This is the base of an air-driven shuttle that carries 62 kg; 800 are needed a year. With x from mid-length, y from the front and z from the underside, it lies on a flat bed, held by M8 screws from above at x ±356, y 18 and 75, or by thin M6 square nuts, 10 mm wide and 3.2 mm high, anywhere along y 19.75 and 73.25. It carries a 580 × 20 mm ball rail at y 48, z 20 (ten M5 screws, 60 mm pitch), end plates on z 21 from x ±325 to ±365 (M6 screws from below at x ±345, y 42 and 61; 5 mm pins at x ±332 and ±358, y 54), stop units held by M6 square nuts along y 31, and 4 mm switches along the front at z 4.8. The carriage's front edge passes at z 32; drive, load and end stop together twist the rail with up to 95 N m.

Nearly everything here runs lengthwise, so I extrude the section in 6063-T6, saw it to 730 mm, and mill only where accuracy or an end needs it. Hard anodising follows, with the pin holes and threads plugged, since the coat would narrow the pin holes by 0.03 to 0.05 mm and the threads, across their flanks, by twice that.

- The deck is 21 mm thick. That leaves room for the upper T-slot, whose neck runs 13 mm deep for bolt tips, and for two lower slots placed to either side of it.
- Each slot has a 6.6 mm neck and a 10.5 mm pocket, so a 10 mm square nut slides but can't turn.
- The rail sits in a milled seat 1 mm deep. The seat's rear wall, at y 58, sets the rail straight and backs it where the twist pushes it rearward. Where the twist pushes it forward, the grip of the rail screws holds it.
- A front rib rises to z 30 and narrows the gap under the carriage to 2 mm. It is cut away over the last 40 mm at each end for the end plates.
- The end plate screws have counterbores below, so nothing stands proud of the bed face.

CAD program (CadQuery, mm):

```python
"""Guide body."""

from math import radians, tan
import cadquery as cq

LENGTH = 730
END_L = 40
END_X = LENGTH / 2 - END_L
LEAD_IN = 0.3  # chamfer at the mouths of holes
EDGE = 0.4  # broken edges
PIN_PRESS = 0.02  # a hole that holds an m6 pin is reamed this much under size
GUIDE_W, DECK_Z, RIB_W, RIB_Z, GUIDE_CHAMFER = 82.1, 21, 10.5, 30, 0.8
SIDE_GROOVE_Z = 4.8
GROOVE_D, GROOVE_NECK, GROOVE_SINK = 4.2, 3.2, 2.4  # groove for 4 mm round switches
T_NECK, T_POCKET = 6.6, 10.5  # T-slot for M6 square nuts
TOP_T_LIP, TOP_T_DEPTH = 4, 11
TOP_T_RELIEF = 13  # room for the tips of the stop units' bolts, which sink as they are tightened
BASE_T_LIP, BASE_T_DEPTH, BASE_T_SPAN = 3, 7, 53.5
BASE_T_RELIEF = 11.5  # a mounting screw may end anywhere from 6.2 to this deep
MOUNT_X, MOUNT_Y, MOUNT_SPAN = 356, 46.5, 57
MOUNT_D = 9
MOUNT_YS = (MOUNT_Y - MOUNT_SPAN / 2, MOUNT_Y + MOUNT_SPAN / 2)
BASE_T_YS = (MOUNT_Y - BASE_T_SPAN / 2, MOUNT_Y + BASE_T_SPAN / 2)
RAIL_W = 20
RAIL_Y = 48
RAIL_Z = 20
RAIL_PITCH = 60
RAIL_SCREWS = 10
RAIL_XS = [RAIL_PITCH * (k - (RAIL_SCREWS - 1) / 2) for k in range(RAIL_SCREWS)]
SEAT_L, SEAT_W, SEAT_R = 648, 20.3, 6.5  # the seat's rear wall is the rail's datum
SEAT_Y = RAIL_Y + RAIL_W / 2 - SEAT_W / 2
SEAT_GROOVE_W, SEAT_GROOVE_Z = 3, RAIL_Z - 0.5  # runs along the middle of the seat
PLATE_SCREWS = [(END_L / 2, y) for y in (42, 61)]
PLATE_DOWELS = [(x, 54) for x in (7, END_L - 7)]
HOLDER_BOLT_Y = 31
UP = (0, 0, 1)
DOWN = (0, 0, -1)
PITCH = {2.5: 0.45, 3: 0.5, 4: 0.7, 5: 0.8, 6: 1, 8: 1.25}  # ISO coarse
CLEARANCE = {3: 3.4, 4: 4.5, 5: 5.5, 6: 6.6, 8: 9}
CAP_BORE = {4: (8, 4.2), 5: (9.5, 5.3), 6: (11, 6.5)}  # counterbores for ISO 4762 heads


class Holes:
    """Like holes: where their mouths lie, the way they run, and their steps, each measured from the mouth."""

    def __init__(self, places, along, d, depth, end="point", bore=(), thread=(), ream=()):
        self.places = places
        self.along = along
        self.d = d
        self.depth = depth
        self.end = end  # "point" or "through"
        self.bore = bore  # counterbore: d, depth
        self.thread = thread  # d, pitch, depth
        self.ream = ream  # d, depth


def tapped(places, along, d, depth):
    return Holes(places, along, round(d - PITCH[d] + 0.01, 1), depth + 4 * PITCH[d], thread=(d, PITCH[d], depth))


def reamed(places, along, d, depth, under=0):
    return Holes(places, along, d - 0.2, depth + 1, ream=(d - under, depth))


def cleared(places, along, d, depth):
    return Holes(places, along, CLEARANCE[d], depth, "through", CAP_BORE[d])


def drill(part, *groups):
    """Cuts groups of holes out of the part."""
    for h in groups:
        steps = [(s[0] / 2, s[-1]) for s in (h.bore, h.thread, h.ream, (h.d, h.depth)) if s]
        z = LEAD_IN
        outline = [(0, 0), (steps[0][0] + LEAD_IN, 0)]
        for r, to in steps:
            outline += [(r, z), (r, to)]
            z = to
        outline.append((0, z + (r * tan(radians(31)) if h.end == "point" else 0)))
        tool = cq.Workplane("XZ").polyline(outline).close().revolve(360, (0, 0), (0, 1)).val()
        part = part.cut(cq.Compound.makeCompound(
            [tool.moved(cq.Location(cq.Plane(p, normal=h.along))) for p in h.places]))
    return part


GUIDE_HOLES = {
    "rail screws": tapped([(x, RAIL_Y, RAIL_Z) for x in RAIL_XS], DOWN, 5, 11),
    "mounting holes": Holes([(s * MOUNT_X, y, DECK_Z) for s in (-1, 1) for y in MOUNT_YS], DOWN, MOUNT_D, DECK_Z, "through"),
    "end plate dowels": reamed([(s * (END_X + x), y, DECK_Z) for s in (-1, 1) for x, y in PLATE_DOWELS], DOWN, 5, 8, under=PIN_PRESS),
    "end plate screws": cleared([(s * (END_X + x), y, 0) for s in (-1, 1) for x, y in PLATE_SCREWS], UP, 6, DECK_Z),
}


def switch_groove():
    """The groove, as long as the guide, in a face at y = 0."""
    return (
        cq.Workplane("YZ", origin=(-LENGTH / 2, GROOVE_SINK, 0))
        .circle(GROOVE_D / 2)
        .extrude(LENGTH)
        .union(cq.Workplane().box(LENGTH, 2 * GROOVE_SINK, GROOVE_NECK))
    )


def t_slot(lip, depth, relief=0):
    """A T-slot, as long as the guide, below a face at z = 0. Its neck runs on to the depth relief, for a screw's tip."""
    pocket = cq.Workplane().box(LENGTH, T_POCKET, depth - lip).edges("|X").fillet(0.2)
    return (
        cq.Workplane()
        .box(LENGTH, T_NECK, 2 * max(lip, relief))
        .union(pocket.translate((0, 0, -(lip + depth) / 2)))
    )


c = GUIDE_CHAMFER
body = (
    cq.Workplane("YZ", origin=(-LENGTH / 2, 0, 0))
    .polyline([(c, 0), (GUIDE_W - c, 0), (GUIDE_W, c), (GUIDE_W, DECK_Z - EDGE), (GUIDE_W - EDGE, DECK_Z), (RIB_W, DECK_Z),
               (RIB_W, RIB_Z - EDGE), (RIB_W - EDGE, RIB_Z), (c, RIB_Z), (0, RIB_Z - c), (0, c)])
    .close()
    .extrude(LENGTH)
)
body = body.cut(t_slot(TOP_T_LIP, TOP_T_DEPTH, TOP_T_RELIEF).translate((0, HOLDER_BOLT_Y, DECK_Z)))
base_slot = t_slot(BASE_T_LIP, BASE_T_DEPTH, BASE_T_RELIEF).rotate((0, 0, 0), (1, 0, 0), 180)
for y in BASE_T_YS:
    body = body.cut(base_slot.translate((0, y, 0)))
body = body.cut(
    cq.Workplane(origin=(0, RAIL_Y, DECK_Z)).box(LENGTH, SEAT_GROOVE_W, 2 * (DECK_Z - SEAT_GROOVE_Z))
)
body = body.cut(switch_groove().translate((0, 0, SIDE_GROOVE_Z)))

# the rib gives way to the end plates
body = body.cut(
    cq.Workplane(origin=(0, RIB_W / 2, RIB_Z))
    .pushPoints([(s * (END_X + END_L / 2), 0) for s in (-1, 1)])
    .box(END_L, RIB_W, 2 * (RIB_Z - DECK_Z))
)
body = body.cut(
    cq.Workplane(origin=(0, SEAT_Y, RAIL_Z))
    .rect(SEAT_L, SEAT_W)
    .extrude(DECK_Z - RAIL_Z)
    .edges("|Z")
    .fillet(SEAT_R)
)
body = drill(body, *GUIDE_HOLES.values())

result = body
```
